A satellite antenna has to stand clear of a handrail at the tail of a field robot. The mast stands on a level plate, its datum, and is held from below by one M8 screw that reaches 14 mm above the plate. A stay ring with a 50.4 mm bore surrounds it from 77 to 87 mm up, and an M5 set screw, which enters the ring from the rear 82 mm up, has to grip it. The antenna weighs 0.45 kg, has a 5/8-11 thread 20 mm deep in its base, and must seat on a flat face. Its rim ends 24 mm above that base and shall lie no lower than the rail's top, 157 mm above the plate. Twigs and rain strike it, and five masts a year are wanted.

The rim's height asks for a seat at least 133 mm above the plate, so the mast is 136 mm tall. The stay's ring sets the diameter at 50 mm, which also gives the antenna a broad face to stand on.

It is turned from 6061-T6 bar, which stands weather and needs no weld. The antenna's thread is cut on the same piece: a stud 16 mm long, of which the first 4 mm are relieved to 12.6 mm. The tool runs out there, and the antenna can screw right down to the face. Its 20 mm thread leaves 4 mm free beyond the stud's tip.

The foot has an M8 thread 18 mm deep for the 14 mm of screw.

A round-ended window, 24 × 60 mm, is milled through the middle with the mast held in V-blocks. It takes off about 170 g. The window reaches from 40 to 100 mm up. If it runs fore and aft, the stay's set screw at 82 mm meets the opening and grips nothing. The mast is therefore fitted with the window running across the robot, set by eye before the M8 screw is tightened; the set screw then bears on solid metal 13 mm thick. The model below stands this way, with x across the robot.

The part in CadQuery (millimetres):

```python
"""Antenna mast."""

import cadquery as cq

MAST_D = 50
MAST_H = 136
MAST_WINDOW = (24, 60, 70)
PITCH = {3: 0.5, 4: 0.7, 5: 0.8, 6: 1, 8: 1.25, 10: 1.5, 12: 1.75}


def tap(work, size, depth):
    """A blind thread; its core is drilled two pitches deeper."""
    core = round(size - PITCH[size] + 0.01, 1)
    return work.cboreHole(core, size, depth, depth + 2 * PITCH[size])


MAST_STUD, MAST_RELIEF, MAST_TAP = 16, (12.6, 4), 18
MAST_THREAD = 25.4 * 5 / 8

width, length, middle = MAST_WINDOW
part = (
    cq.Workplane("XY")
    .circle(MAST_D / 2)
    .extrude(MAST_H)
    .edges("<Z")
    .chamfer(0.5)
    .edges(">Z")
    .chamfer(1)
    .faces(">Z")
    .workplane()
    .circle(MAST_RELIEF[0] / 2)
    .extrude(MAST_RELIEF[1])
    .faces(">Z")
    .workplane()
    .circle(MAST_THREAD / 2)
    .extrude(MAST_STUD - MAST_RELIEF[1])
    .edges(">Z")
    .chamfer(1.4)
)
part = tap(part.faces("<Z").workplane(), 8, MAST_TAP)

# the window runs across the robot, along x; the stay's set screw comes from the rear, along y, and meets solid metal
window = (
    cq.Workplane("YZ")
    .center(0, middle)
    .slot2D(length, width, 90)
    .extrude(MAST_D / 2, both=True)
)

result = part.cut(window)
```
